- Takes the shock when the heel of an artificial foot meets the ground: 1,200 N, at every step.
- Datum: floor under the ankle's centre; x forward, z up, mm.
- Above it lies a wooden keel, 41 wide. Its underside runs through (−33, 52), (−19, 36), (32, 36) and (72, 10), with a 45 radius at the third point.
- A steel plate, 36 × 38 × 4, is fixed under the keel, centred on x = 0.
- Below it lies a sole whose top is at z = 7.
- A vertical bolt at x = 0 has a 23 mm washer under the plate, and is tightened from below. A soft plug, 26 mm wide, later closes that access between z = 1.5 and 13.5, and must hold by itself.
- The heel's outside ends at x = −62; keep at least 12 mm of firm skin there.
- 300 a year, in damp shoes.

A heel strike needs depth to sink into. The wedge therefore fills the whole space under the keel: 45 mm deep at the rear, running out to 3 mm at x = 72. Roughly 1 MPa acts under the keel's heel, which suits a soft polyurethane foam. It is moulded, as the shape is the same for every foot.

It starts at x = −42, 9 mm behind the keel, so the keel's rear edge also lands on soft foam. The rear end is round, and the flanks taper by 1.5° so that the part leaves its mould, which parts on the flat underside.

The top is relieved to z = 32 over the steel plate, with about 2 mm to spare at each end. A well, 24 mm wide at floor level, lets washer and bolt head through. It widens upward by 1.5° a side, so the 26 mm plug is squeezed and can't work its way down.

CAD program (build123d, mm):

```python
"""Heel wedge."""

import math
from build123d import *

foot_top = 87
draft = 1.5
sole_top, belt_t = 7, 3
keel_heel = (-33, 52)
keel_belly = 72
keel_tip = 118
keel_w = 41
keel_arch, keel_arch_r = 32, 45
keel_shoulder = 74
cushion_rear = -42
bolt_seat = 36
bolt_well_d = 24
bolt_plate_l = 36
bolt_plate_t = 4
bolt_plate_play = 1


def tan(angle):
    return math.tan(math.radians(angle))


belt_top = sole_top + belt_t
keel_under = [keel_heel, (-bolt_plate_l / 2 - bolt_plate_play, bolt_seat), (keel_arch, bolt_seat), (keel_belly, belt_top)]
BASE = (Align.CENTER, Align.CENTER, Align.MIN)


def near(sketch, *points):
    return [sketch.vertices().sort_by_distance((*p, 0))[0] for p in points]


def cushion_body():
    """The wedge under the keel's arch, with draft on its flanks."""
    with BuildPart() as part:
        with BuildSketch(Plane.XY.offset(sole_top)):
            with Locations((cushion_rear, 0)):
                SlotOverall(2 * keel_tip, keel_w, align=(Align.MIN, Align.CENTER))
        extrude(amount=keel_shoulder, taper=draft)
        with BuildSketch(Plane.XZ) as sketch:
            Polygon((keel_belly + belt_t * tan(draft), sole_top), *keel_under[::-1], (cushion_rear, keel_heel[1]), (cushion_rear, sole_top), align=None)
            fillet(near(sketch, keel_under[2]), keel_arch_r)
        extrude(amount=keel_w, both=True, mode=Mode.INTERSECT)
    return part.part


with BuildPart() as part:
    add(cushion_body())
    with BuildSketch(Plane.XZ):  # room for the bolt plate
        with Locations((0, bolt_seat - bolt_plate_t)):
            Trapezoid(bolt_plate_l + 4 * bolt_plate_play, 2 * bolt_plate_t, 90 - 2 * draft, rotation=180, align=(Align.CENTER, Align.MAX))
    extrude(amount=keel_w, both=True, mode=Mode.SUBTRACT)
    Cone(bolt_well_d / 2, bolt_well_d / 2 + foot_top * tan(draft), foot_top, align=BASE, mode=Mode.SUBTRACT)

result = part.part
```
